Trolley wheels and pipe rollers share one kind of axle. It stays still while the wheel turns on two ball bearings.
- Carried in two 6 mm plates with 12.3 mm holes; their facing sides are 34 mm apart.
- The plates are welded, so the outside width of 46 mm may grow by 0.6 mm.
- Spacers with a 12.2 mm bore sit between axle and bearings; the bearings' centres lie 5.5 mm either side of the middle.
- Worst load: 1.5 kN, at a roller under the heaviest pipe.
- A fitter on site must be able to change a wheel with one hand tool.
- 2,400 a year.

Each bearing passes on 750 N, and the plates' centres are 20 mm from the middle. So the bending moment is 750 × (20 − 5.5) = 10,900 N mm; on 12 mm diameter that makes 64 MPa. Plain 11SMnPb30 takes it without hardening, since nothing turns on the axle, and it machines fast at this number.

One end has a head 22 mm across and 5 mm thick, turned in one piece with the shank. Only the other end needs a ring: a standard 12 mm circlip in a groove 11.5 mm in diameter and 1.1 mm wide. With one clip off, the axle pulls out.

From head to groove there are 46.6 mm, so the clip still snaps in when the welded plates are at their widest. Beyond the groove, 2.4 mm of full diameter backs the clip. A 0.5 mm chamfer leads the tip through both plates and the spacers.

The model, in OpenSCAD:

```openscad
// Axle.

$fn = 96;

EAR_T = 6;
EAR_GAP = 34;
AXLE_D = 12;
AXLE_HEAD = 22;
EAR_PLAY = 0.6; // what the welded ears may stray, inward or outward
AXLE_GRIP = EAR_GAP / 2 + EAR_T + EAR_PLAY;
AXLE_GROOVE = [11.5, 1.1]; // diameter, width

half = EAR_GAP / 2 + EAR_T;
r = AXLE_D / 2;
head = AXLE_HEAD / 2;
root = AXLE_GROOVE[0] / 2;
land = AXLE_GRIP + AXLE_GROOVE[1];

// Revolves a profile of (radius, z) about z.
module turned(points) {
    rotate_extrude() polygon(points);
}

turned([
    [0, -half - 5], [head, -half - 5], [head, -half], [r, -half],
    [r, AXLE_GRIP], [root, AXLE_GRIP], [root, land], [r, land],
    [r, AXLE_GRIP + 3.5], [r - 0.5, AXLE_GRIP + 4], [0, AXLE_GRIP + 4]
]);
```
